- Floor of a spraying drone's body; it ties six arms, the landing gear and the power board together.
- Datum: body centre, nose toward −y.
- Six arm clamps, 60° apart from +x: M4 screws 78 and 115 mm out, 22.5 mm to each side.
- Six M4 spacers at (±111, ±61) and (0, ±74).
- 5 mm leg plates underneath share the screws at (±115, ±22.5) and (±111, ±61).
- Power board underneath: six M3 at radius 56, midway between the arms. Its plugs stand up through the floor, out to radius 47.5.
- Lower shell: M3 from below at (0, ±110), (±70, ±42). Canopy pillars: ten M3, at (±118.5, −88), (±128.5, −88), (±120.5, 92), (±130.5, 92), (0, 159.5) and (0, 169.5).
- Canopy rim, 282 x 354 mm outside, seats on a gasket.
- M12 sockets at (±108, 80); 1/4-36 aerial studs at (±112, 112).
- Loads: each arm pulls outward with 2.1 kN at peak thrust; a hard landing pushes up 0.8 kN a side.
- Outdoors, in spray mist. 500 a year.

The plate is flat and full of holes, so I laser-cut it from 2.5 mm 6061-T6 sheet: no tool to pay for at 500 a year. Black anodising guards it against the mist.

At each arm four M4 screws share 2.1 kN: 2100 / (4 × 4 × 2.5) = 53 MPa of bearing stress, which 6061-T6 takes easily. The landing push is spread by the leg plates; a drop test must confirm the rim.

The outline follows the canopy's rim, so the gasket is backed all round. The middle window is 100 mm across and clears the plugs by 2.5 mm. It leaves 3.9 mm of metal to the board's 4.2 mm nut holes.

Board and lower shell are screwed up from below, and nobody can hold a nut inside the closed body, so those twelve holes take press-in M3 nuts. Both edges of the rim are chamfered by 0.3 mm, since hands meet them.

CAD program (build123d, mm):

```python
"""Bottom plate."""

import math
from build123d import *

ARM_ANGLES = (0, 60, 120, 180, 240, 300)
CLEAR = {3: 3.4, 4: 4.5, 5: 5.5, 6: 6.6}  # ISO 273 medium clearance holes
SHELL_WALL = 2.5
SHELL_PLAN = [(36, -174, 30), (139, -114, 24), (139, -66, 40), (128, -36, 20), (128, 36, 20), (141, 64, 40), (141, 122, 24), (40, 180, 24)]
SIDE_X, HIP_X, TAIL_Y = SHELL_PLAN[1][0], SHELL_PLAN[-2][0], SHELL_PLAN[-1][1]
CANOPY_SCREWS = [(0, SIDE_X, -88), (180, SIDE_X, 88), (0, HIP_X, 92), (180, HIP_X, -92), (90, TAIL_Y, 0)]  # the wall's heading and reach, and the place along it
PILLAR_SCREWS = (8, 18)
PLATE_T = 2.5
PLATE_BREAK = 0.3  # both edges of the bottom plate's rim, which hands meet
WINDOW_D = 100
CLINCH_HOLE = 4.2
CLAMP_AT = (78, 115)
CLAMP_PITCH = 45
STANDOFFS = [(111, 61), (-111, 61), (-111, -61), (111, -61), (0, 74), (0, -74)]
PAN_SCREWS = [(0, -110), (0, 110), (70, 42), (-70, 42), (-70, -42), (70, -42)]
PORT_X = 108
PORT_Y = 80
PORT_HOLE = 12.2
ANTENNA_X = 112
ANTENNA_Y = 112
ANTENNA_HOLE = 6.5
BOARD_SCREW_R = 56


def sin(a):
    return math.sin(math.radians(a))


def cos(a):
    return math.cos(math.radians(a))


def polar(r, angle, across=0):
    return r * cos(angle) - across * sin(angle), r * sin(angle) + across * cos(angle)


def rounded(points, plane=Plane.XY):
    """A face through (x, y) or (x, y, corner radius)."""
    with BuildSketch(plane) as face:
        Polygon(*[p[:2] for p in points], align=None)
        for x, y, r in [p for p in points if len(p) > 2 and p[2]]:
            fillet(face.vertices().sort_by_distance((x, y, 0))[0], r)
    return face.sketch


def both_sides(half):
    return half + [(-x, y, r) for x, y, r in half[::-1]]


def clamp_screws(radii=CLAMP_AT):
    return [polar(r, angle, side * CLAMP_PITCH / 2) for angle in ARM_ANGLES for r in radii for side in (1, -1)]


BOARD_SCREWS = [polar(BOARD_SCREW_R, angle + 30) for angle in ARM_ANGLES]
PORT_SPOTS = [(PORT_X, PORT_Y), (-PORT_X, PORT_Y)]
ANTENNA_SPOTS = [(ANTENNA_X, ANTENNA_Y), (-ANTENNA_X, ANTENNA_Y)]
PILLAR_FEET = [polar(reach - SHELL_WALL - x, heading, along) for heading, reach, along in CANOPY_SCREWS for x in PILLAR_SCREWS]
BOTTOM_HOLES = {CLEAR[4]: clamp_screws() + STANDOFFS, CLEAR[3]: PILLAR_FEET, CLINCH_HOLE: BOARD_SCREWS + PAN_SCREWS, PORT_HOLE: PORT_SPOTS, ANTENNA_HOLE: ANTENNA_SPOTS, WINDOW_D: [(0, 0)]}


def pierced(outline, holes, thickness):
    """A flat plate with round holes, given as {diameter: places}."""
    with BuildPart() as plate:
        with BuildSketch():
            add(outline)
            for d, places in holes.items():
                with Locations(*places):
                    Circle(d / 2, mode=Mode.SUBTRACT)
        extrude(amount=thickness)
    return plate.part


with BuildPart() as plate:
    add(pierced(rounded(both_sides(SHELL_PLAN)), BOTTOM_HOLES, PLATE_T))
    chamfer([edge for face in plate.faces().filter_by(Axis.Z) for edge in face.outer_wire().edges()], PLATE_BREAK)

result = plate.part
```
